- A foot that ties the end cap of a bellows actuator to a glove's cloth. The same part serves the inlet end and, turned round, the tip end.
- Datum: on the cloth, midway between the cap's two legs; x points under the folds.
- Cap: legs 4.6 mm long in x, inner faces 12 mm apart, with hooks that reach 0.65 mm inward and catch 1.05 mm above the cloth. Its underside is 14.2 mm wide, lies 2.35 mm up and reaches to x −9.5.
- Folds: round, 7.8 mm in radius about an axis 9.3 mm up, from x 2.3 onward.
- At the tip end a flat thread 0.8 × 0.3 mm crosses over the foot at x −3.8 and must stay clear of the cap.
- Load: 9.2 N away from the folds or 5.6 N toward them, at axis height.
- 200,000 a year.

The load acts 9.3 mm above the cloth and tries to tip the foot, so it needs length both ways: a toe of 10 mm under the cap and one of 5 mm under the folds. The folds come down to 1.5 mm above the cloth, so the toes are only 1.1 mm thick in the middle. Ribs stand along the edges, 15 mm apart outside and 2.2 mm high, where the round folds leave room. The cap bears on them when it is pressed home.

Between the ribs is a gap of 4.8 mm for the 4.6 mm legs. The waist there is 11.9 mm wide and undercut to 10.4, which gives the hooks a ledge 1.1 mm above the cloth.

A groove 1 mm wide and 0.4 mm deep across the ribs sinks the thread.

HDPE is tough enough to be sewn through its thin toes. At this number it is injection moulded. Parting at the top of the toes lets the core form the rebates under the waist, without slides.

The part in build123d (millimetres):

```python
"""Cap foot. The cap bears on the ribs of the long toe, and a groove across them sinks the toe stitch below it.

The origin is on the bellows' axis, so the cloth lies at z = -9.3."""

import math
from build123d import *

DRAFT = 1
ROOT_R = 4
HOOP_W = 4.6
HOOP_R = 7.1
AXIS_H = 9.3
TOE_L, TOE_T, FOOT_W, FOOT_END_R = 6.5, 1.1, 15, 50
CAP_TOES = (10, 5)  # under the cap, under the folds
LEG_T = 1.1
HOOK = 0.6
CLIP_PLAY = 0.05
SEAT_W = 5
SEAT_T = 1.6
WHIP_X, WHIP_GROOVE_W, WHIP_GROOVE_H = 3.8, 1, 0.4  # the groove across a cap foot's ribs
LEG_Y = HOOP_R - LEG_T


def slope(length, angle=DRAFT):
    return length * math.tan(math.radians(angle))


def make_hoop_foot(rear=TOE_L, front=TOE_L, seat=True):
    """Tacked to the cloth through both toes; the ribs along its edges keep the cap's legs between them. The seat is for other feet of the actuator; a cap foot has none."""
    with BuildPart() as part:
        with BuildSketch(Plane.XY.offset(-AXIS_H)):
            Rectangle(FOOT_END_R, FOOT_W)
            for x in (FOOT_END_R - rear, front - FOOT_END_R):
                with Locations((x, 0)):
                    Circle(FOOT_END_R, mode=Mode.INTERSECT)
            with GridLocations(0, 2 * (LEG_Y - CLIP_PLAY) + FOOT_W, 1, 2):
                Rectangle(HOOP_W + 4 * CLIP_PLAY, FOOT_W, mode=Mode.SUBTRACT)
        extrude(amount=AXIS_H - HOOP_R)
        with BuildSketch(Plane.XY.offset(TOE_T - AXIS_H)):
            with GridLocations(2 * rear + HOOP_W - 1, 0, 2, 1):
                RectangleRounded(2 * rear, 2 * LEG_Y, 2.5)
        extrude(amount=AXIS_H, mode=Mode.SUBTRACT)
        with BuildSketch(Plane.XY.offset(TOE_T - AXIS_H)):
            with GridLocations(0, 2 * (LEG_Y - HOOK - 4 * CLIP_PLAY) + FOOT_W, 1, 2):
                Rectangle(HOOP_W + 4 * CLIP_PLAY, FOOT_W)
        extrude(amount=-TOE_T, mode=Mode.SUBTRACT)
        if seat:
            add(rib(0, 0, SEAT_T, SEAT_W, -HOOP_R, 0.5 - ROOT_R))
            Cylinder(ROOT_R, HOOP_W, rotation=(0, 90, 0), mode=Mode.SUBTRACT)
    return part.part


def rib(x, y, along_x, along_y, root, end):
    grow = 2 * slope(abs(end - root), 0.6)
    with BuildPart() as part:
        with BuildSketch(Plane((x, y, root))):
            Rectangle(along_x + grow, along_y + grow)
        extrude(amount=end - root, taper=0.6)
    return part.part


with BuildPart() as part:
    add(make_hoop_foot(*CAP_TOES, seat=False))
    with BuildSketch(Plane.XY.offset(-HOOP_R)):
        with Locations((-WHIP_X, 0)):
            Rectangle(WHIP_GROOVE_W, FOOT_W)
    extrude(amount=-WHIP_GROOVE_H, mode=Mode.SUBTRACT)

result = part.part
```
